Lower cover of a 35 kg bench plate reader, 600 a year. Origin: bench, body centre; x right, y back, z up.

- **Upper cover:** meets at z 240, outline 419 x 508, light-tight.
- **Base plate:** underside z 30; M4 threads at (±128, -182), (±128, 172), (±62, -168). Rubber feet below, 10 high at the outer four, 22 at the inner two.
- **Stage deck:** 372 wide, y -229 to 203, at z 152.
- **Front flap:** 143.6 wide, centred x 29, z 132 to 225, hinged at y -229, z 141. It shuts on a frame at y -236. A carrier 114 wide passes at z 173 to 194.
- **Left door:** 168.6 wide, centred y -50, top z 175, hinged at x -176, z 34. An M4 thumb screw at y -70, z 156 clamps it through this cover to the stage deck. Microscope objectives are changed through this door.
- **Rear panel:** 234 x 98, inner face y 205.5, screws at x ±112, z 52 and 120.
- **Snap-in switches, front:** 22 round at x 152, z 210; 22 x 14 at x 125, z 59.

Wiped with 70% ethanol; 24 V electronics inside.

Three large openings, two switch seats and six supports meet in this tub. I mould it in PC-ABS V0: flame-retardant, and every frame and boss comes in the same shot. Ethanol resistance is to be tested.

- **Openings:** front, left and rear each face sideways, so three slides form them. Their sides have draft along each slide's own path.
- **Supports:** bosses 11 mm across rise to the base plate around 4.5 mm holes. If only two feet carry the weight, each boss sees 343 / 2 = 172 N on 79 mm², or 2.2 MPa.
- **Seam:** a lip 4 mm high, set 2 mm inside the outer face, blocks the straight path for light.
- **Flap frame:** the recess is 145 mm wide, which with the draft leaves about 1 mm beside the flap. The carrier's slot is 118 mm wide, 2 mm clear on each side. A lower window lets the flap's hinge through.
- **Walls:** generally 3.5 mm. Backing walls follow the recesses, so these do not become solid blocks.

The model, in CadQuery:

```python
"""Lower shell."""

import math
import cadquery as cq

CLEAR = {2.5: 2.9, 2.9: 3.4, 3: 3.4, 4: 4.5, 6: 6.6}  # clearance holes
TUB_WALL = 3.5
SKIN = 3
DRAFT = 1
BOTTOM, SEAM = 22, 240
SINK, EDGE_R, PANEL_X = 5, 9, 176  # the panel lies sunk between two rounded rims
LIP, LIP_SET = 4, 2
TUB_SIDE = [(209.5, SEAM, 0), (207.5, 140, 150), (191, 75, 150), (185.5, BOTTOM - 10, 0)]
TUB_FRONT = [(-254, SEAM, 0), (-251, 165, 300), (-215, 72, 150), (-210, BOTTOM, 0)]
TUB_BACK = [(254, SEAM, 0), (250, 170, 300), (213, 75, 150), (204, BOTTOM, 0)]
TUB_PANEL = [(-254 + SINK, SEAM, 0), (-248, 160, 260), (-217, 80, 0), (-217, 0, 0)]
PANEL_BOTTOM, PANEL_R = 104, 80
SLOT_X, FLAP_W, FLAP_Z, SILL = 29, 145, (132, 226), 128
FRAME_Y, SLOT_W, SLOT_Z, SLOT_STEP = -236, 118, (166, 213), (12, 196)
SCALLOPS, HINGE_TOP = [(SLOT_X + x, 183) for x in (-53.5, 53.5)], 152.5  # dishes beside the slot; top of the window for the flap's hinge
BUTTON_AT, BUTTON_D, BUTTON_HOLE, TROUGH_Y = (152, 210), 24, 22.3, -246.8
TROUGH_WALL = 2.5
ROCKER_AT, ROCKER_Y = (125, 59), -209
SIDE_Y, SIDE_W, SIDE_TOP, LEDGE_X = -50, 170, 176, -192.5
KERB = [(-155.5, 29.7), (-171, 43)]  # round the slot that the side door's edge swings in: x and top, under and beside the base plate
LATCH_AT = (-70, 156)
NOTCH_Y, NOTCH_TOP = (-127, -79), 164  # the side opening is higher in front of the objectives
BAY_W, BAY_Z, BAY_Y = 212, (44, 128), 205.5  # window behind the rear panel
PANEL_HOLES = [(x, z) for x in (-112, 112) for z in (52, 120)]
PAD = (60, 46)
PAD_Z = 10
BASE_Z = 30
PAD_FEET = [(x, y) for y in (-182, 172) for x in (-128, 128)]
INNER_FEET = [(-62, -168), (62, -168)]


def facing(way, at):
    """The plane through a point that looks along a way; its x is level."""
    x_dir = (1, 0, 0) if way[2] else (-way[1], way[0], 0)
    return cq.Plane(at, x_dir, way)


UP, DOWN, LEFT, RIGHT, FRONT, BACK = (0, 0, 1), (0, 0, -1), (-1, 0, 0), (1, 0, 0), (0, -1, 0), (0, 1, 0)


def drafted(plane, w, h, r, length, draft=DRAFT):
    """A rounded rectangle on a plane that widens by the draft along the plane's normal."""
    def section(more):
        if w == h == 2 * r:
            return cq.Sketch().circle(r + more)
        if h == 2 * r:
            return cq.Sketch().slot(w - h, h + 2 * more)
        return cq.Sketch().rect(w + 2 * more, h + 2 * more).vertices().fillet(r + more).reset()

    grow = length * math.tan(math.radians(draft))
    return (
        cq.Workplane(plane)
        .placeSketch(section(0), section(grow).moved(cq.Location((0, 0, length))))
        .loft(ruled=True)
    )


def rounded(corners, inset=0):
    """A polygon with a radius at each corner, so far inside the given one. The corners run counterclockwise."""
    points, blends = [cq.Vector(x, y) for x, y, _ in corners], []
    for k, (_, _, r) in enumerate(corners):
        before = (points[k] - points[k - 1]).normalized()
        after = (points[(k + 1) % len(points)] - points[k]).normalized()
        inward = cq.Vector(UP).cross(before + after) * (1 / (1 + before.dot(after)))
        at = points[k] + inward * inset
        blends.append((at.toTuple(), r and r - inset * math.copysign(1, before.cross(after).z)))
    face = cq.Sketch().polygon([at for at, _ in blends + blends[:1]])
    for at, r in blends:
        if r:
            face = face.reset().vertices(cq.NearestToPointSelector(at)).fillet(r)
    return face.reset()


def outline(left, right, inset=0):
    """Two outlines joined into a face that runs on past the seam."""
    def longer(rows):
        (u0, z0, _), (u1, z1, _) = rows[:2]
        return [(u0 + (u0 - u1) / 4, z0 + (z0 - z1) / 4, 0), *rows[1:]]

    return rounded(longer(left) + longer(right)[::-1], inset)


def flanks(inset=0):
    """All that lies between the two side walls."""
    face = outline([(-x, z, r) for x, z, r in TUB_SIDE], TUB_SIDE, inset)
    return cq.Workplane("XZ", origin=(0, 300, 0)).placeSketch(face).extrude(600)


def panel_outline(inset=0):
    return outline(TUB_PANEL, [(300, SEAM, 0), (300, TUB_PANEL[-1][1], 0)], inset)


def panel():
    """All that lies behind the sunk panel."""
    return cq.Workplane("YZ", origin=(-250, 0, 0)).placeSketch(panel_outline()).extrude(500)


def crown(inset):
    """The panel, rising by a bevel into the rims."""
    rises = ((-250, 7), (-PANEL_X - 5, 7), (-PANEL_X, 0), (PANEL_X, 0), (PANEL_X + 5, 7), (250, 7))
    sections = [panel_outline(inset - rise).moved(cq.Location((0, 0, at))) for at, rise in rises]
    part = cq.Workplane("YZ").placeSketch(*sections).loft(ruled=True)
    # keeps the wall even behind the panel's round corners
    corners = [(-184, -246, 0), (-130, -227, 0), (130, -227, 0), (184, -246, 0), (184, -200, 0), (-184, -200, 0)]
    lower = rounded(corners, SILL * math.tan(math.radians(0.6))).moved(cq.Location((0, 0, -SILL)))
    backing = (
        cq.Workplane("XY", origin=(0, 0, SILL + 50))
        .placeSketch(rounded(corners), lower)
        .loft(ruled=True)
    )
    return part.union(backing)


def is_rim(e):
    """Whether an edge climbs between a side wall and the front or back."""
    run = e.endPoint() - e.startPoint()
    return abs(e.Center().x) > PANEL_X and abs(run.z) > 5 and abs(run.y) < 100


def body(inset=0):
    """The tub's shape, so far inside its outer face."""
    part = (
        cq.Workplane("YZ", origin=(-250, 0, 0))
        .placeSketch(outline(TUB_FRONT, TUB_BACK, inset))
        .extrude(500)
        .intersect(flanks(inset))
        .edges()
        .filter(is_rim)
        .fillet(EDGE_R - inset)
    )
    return part.intersect(crown(inset)) if inset else part


def pad(way, top, w, r, draft=0.6):
    """The wall behind a recess. It hangs from the middle of its top edge down to the floor, and looks along a way."""
    foot = w / 2 + top[2] * math.tan(math.radians(draft))
    face = rounded([(-foot, -top[2], 0), (foot, -top[2], 0), (w / 2, 0, r), (-w / 2, 0, r)])
    return (
        cq.Workplane(facing(way, top).rotated((-draft, 0, 0)))
        .placeSketch(face)
        .extrude(-60)
        .faces(cq.selectors.DirectionMinMaxSelector(cq.Vector(way), True))
        .edges("not <Z")
        .fillet(3)
    )


# the lower shell's outside
rise = 200
outside = body().cut(
    drafted(facing(FRONT, (0, -229, PANEL_BOTTOM + 17 + rise)), 2 * PANEL_X - 28, 2 * rise, PANEL_R - 17, 30, 35).cut(panel())
)
for at in PAD_FEET:
    outside = outside.union(drafted(facing(UP, (*at, PAD_Z)), PAD[0] - 2, PAD[1] - 2, 6, BOTTOM - PAD_Z + 1, 5))
outside = outside.union(drafted(facing(UP, (0, 0, PAD_Z)), 5, 5, 2.5, BOTTOM - PAD_Z + 1, 2))  # stub of the sprue

# the room in it
room = body(TUB_WALL)
for at in PAD_FEET:
    room = room.union(drafted(facing(UP, (*at, PAD_Z + TUB_WALL)), PAD[0] - 10, PAD[1] - 10, 2, BOTTOM - PAD_Z + 1, 5))
for at in PAD_FEET + INNER_FEET:  # bosses under the base plate
    room = room.cut(drafted(facing(DOWN, (*at, BASE_Z)), 11, 11, 5.5, BASE_Z - PAD_Z))
for x, top in KERB:
    room = room.cut(drafted(facing(DOWN, (x - 20, SIDE_Y, top)), 40, SIDE_W + 3, 2, top - BOTTOM))
room = (
    room
    .cut(pad(BACK, (SLOT_X, FRAME_Y + TUB_WALL, FLAP_Z[1] + TUB_WALL), FLAP_W + 2 * TUB_WALL, 8))
    .cut(pad(RIGHT, (LEDGE_X + SKIN, SIDE_Y, SIDE_TOP + TUB_WALL), SIDE_W + 2 * SKIN, 15))
    .cut(pad(FRONT, (0, BAY_Y - 3.8, BAY_Z[1] + 11.5), BAY_W + 30, 6.5))
    .cut(pad(BACK, (BUTTON_AT[0] - 20, TROUGH_Y + TROUGH_WALL - 0.2, BUTTON_AT[1] + 17), 74, 8))
    .cut(pad(BACK, (ROCKER_AT[0], ROCKER_Y + 2, ROCKER_AT[1] + 15), 43, 7))
)

# what is formed from front, left, back and below
low, high = SILL, FLAP_Z[1]
front = (
    drafted(facing(FRONT, (SLOT_X, FRAME_Y, (low + high) / 2)), FLAP_W, high - low, 4, 80)
    .union(drafted(facing(FRONT, (SLOT_X, FRAME_Y + 12, (low + HINGE_TOP + 0.5) / 2)), FLAP_W - 1, HINGE_TOP - low - 0.5, 3, 14))
    .union(drafted(facing(FRONT, (SLOT_X - SLOT_STEP[0] / 2, FRAME_Y + 6, sum(SLOT_Z) / 2)), SLOT_W - SLOT_STEP[0], SLOT_Z[1] - SLOT_Z[0], 1, 8))
    .union(drafted(facing(FRONT, (SLOT_X + SLOT_W / 2 - 10, FRAME_Y + 6, (SLOT_Z[0] + SLOT_STEP[1]) / 2)), 20, SLOT_STEP[1] - SLOT_Z[0], 1, 8))
)
for x, z in SCALLOPS:
    front = front.union(drafted(facing(FRONT, (x, FRAME_Y + 1, z)), 18, 18, 9, 2, 45))
x, z = BUTTON_AT
front = (
    front
    .union(drafted(facing(FRONT, (x - 30, TROUGH_Y, z)), 60 + BUTTON_D + 1, BUTTON_D + 1, BUTTON_D / 2 + 0.5, 80, 0.5))
    .union(drafted(facing(FRONT, (x, -240, z)), BUTTON_HOLE, BUTTON_HOLE, BUTTON_HOLE / 2, 8, 0.5))
)
x, z = ROCKER_AT
front = (
    front
    .union(drafted(facing(FRONT, (x, ROCKER_Y, z - 2)), 36, 27, 4, 110, 2))
    .union(drafted(facing(FRONT, (x, ROCKER_Y + 4, z)), 22, 14, 0.3, 6, 0.5))
)

left = (
    drafted(facing(LEFT, (LEDGE_X, SIDE_Y, SIDE_TOP / 2)), SIDE_W, SIDE_TOP, 12, 80)
    .union(drafted(facing(LEFT, (-158, SIDE_Y, 53)), SIDE_W - 2, 102, 3, 36))
    .union(drafted(facing(LEFT, (LEDGE_X + 6, SIDE_Y, 110)), SIDE_W - 16, 56, 6, 8))
    .union(drafted(facing(LEFT, (LEDGE_X + 6, sum(NOTCH_Y) / 2, NOTCH_TOP - 20)), NOTCH_Y[1] - NOTCH_Y[0], 40, 6, 8))
    .union(cq.Workplane(facing(LEFT, (LEDGE_X + 6, *LATCH_AT))).circle(3).extrude(8))
)

back = (
    drafted(facing(BACK, (0, BAY_Y, 78)), BAY_W + 24, 116, 3, 110)
    .union(drafted(facing(BACK, (0, BAY_Y - 7, sum(BAY_Z) / 2)), BAY_W, BAY_Z[1] - BAY_Z[0], 4, 8))
)
for x, z in PANEL_HOLES:  # seats of the inserts
    back = back.union(drafted(facing(BACK, (x, BAY_Y - 6, z)), 3.9, 3.9, 1.95, 7, 0.5))

below = cq.Workplane()
for at in PAD_FEET + INNER_FEET:
    below = below.union(drafted(facing(DOWN, (*at, BASE_Z + 1)), CLEAR[4], CLEAR[4], CLEAR[4] / 2, BASE_Z - 5, 0.6))

lip = body(LIP_SET).intersect(cq.Workplane("XY", origin=(0, 0, SEAM - 1)).circle(400).extrude(LIP + 1))  # light-tight lip
part = outside.intersect(cq.Workplane().box(600, 600, 2 * SEAM)).union(lip)
for hollow in (room, front, left, back, below):
    part = part.cut(hollow)

result = part
```
